Inside a simulator's control pedestal, the switchgear needs a common carrier that can be wired on the bench and then slid in from the side. Coordinates are x from the pedestal's middle and z from the floor.

- Fixing: M4 threads in two leaning posts, at z 104 (x ±282.7) and z 400 (x ±166.1).
- Room: z 75 to 463. The posts' outer faces are at x ±321 at the bottom and ±168 at the top.
- Carries a short equipment rail with M4 screws at x −160 and −110, z 326, and a long one at x ±200, z 180.
- Carries a 100 W braking resistor with M4 screws at x −15 and 125, z 315, and an M4 earth screw at x 145, z 285.
- About 4 kg of equipment in all, wiring ducts stuck on.
- Must be earthed throughout. Dry air, two a year.

The load is only 40 N, so the threads and the resistor's heat decide the plate. Aluminium 5052 spreads the heat and, left bare, earths every rail and foot that is screwed to it.

At 4.76 mm the sheet holds a little more than one diameter of M4 thread. The rails, the resistor and the earth screw therefore go into tapped holes, and nobody has to reach behind for nuts.

The outline is a trapezium from z 82 to 456. Its edges run parallel to the posts and reach 15 mm past the screw lines, which leaves them 12 mm inside the posts' outer faces once the plate is in place. Its height of 374 mm passes through the 388 mm of room as it slides in. Four 5 mm holes give the M4 fixing screws some play. It is laser-cut flat, then tapped.

CAD program (FreeCAD, mm):

```python
"""Mounting plate, drawn lying flat: y here is the height z from the floor, and z here runs through the thickness, from the posts' side to the equipment's."""

import math
import FreeCAD as App
import Part
from FreeCAD import Vector


def cos(angle):
    return math.cos(math.radians(angle))


def tan(angle):
    return math.tan(math.radians(angle))


SIDES = (1, -1)
PLATE_5 = 4.76
RIVET_HEAD = 1
WIDTH = 650
TUBE = 50
FLOOR_Z = 25
BASE_Z = FLOOR_Z + TUBE
LEAN = 21.5
COVER_T = 3
POST_FOOT_X = WIDTH / 2 - COVER_T - RIVET_HEAD
GEAR_SCREW_Z = (104, 400)
COVER_HOLE = 5
GEAR_PLATE_Z = (82, 456)
UPPER_RAIL, LOWER_RAIL = (-135, 326, 130, 50), (0, 180, 430, 400)  # x, z, length, and from screw to screw
RESISTOR_AT, RESISTOR_SCREWS = (55, 315), 140  # it lies level, clear of ducts and mains cores
PLATE_EARTH_AT = (145, 285)


def mirrored(half):
    """An outline that is symmetric about x = 0, from its right half."""
    return [*half, *[(-x, y) for x, y in reversed(half)]]


def post_x(z):
    """The middle of a pedestal's post at that height."""
    return POST_FOOT_X - TUBE / 2 / cos(LEAN) - (z - BASE_Z) * tan(LEAN)


def rail_screws(rail):
    return [(rail[0] + side * rail[3] / 2, rail[1]) for side in SIDES]


def hole(x, y, diameter):
    return Part.makeCylinder(diameter / 2, PLATE_5 + 2, Vector(x, y, -1))


GEAR_SCREWS = [(side * post_x(z), z) for side in SIDES for z in GEAR_SCREW_Z]

outline = [Vector(x, y, 0) for x, y in mirrored([(post_x(z) + 15, z) for z in GEAR_PLATE_Z])]
plate = Part.Face(Part.makePolygon(outline + outline[:1])).extrude(Vector(0, 0, PLATE_5))

holes = [hole(x, y, COVER_HOLE) for x, y in GEAR_SCREWS]
for rail in (UPPER_RAIL, LOWER_RAIL):
    holes += [hole(x, y, 4) for x, y in rail_screws(rail)]
holes += [hole(RESISTOR_AT[0] + side * RESISTOR_SCREWS / 2, RESISTOR_AT[1], 4) for side in SIDES]
holes.append(hole(*PLATE_EARTH_AT, 4))

result = plate.cut(holes)
Part.show(result)
```
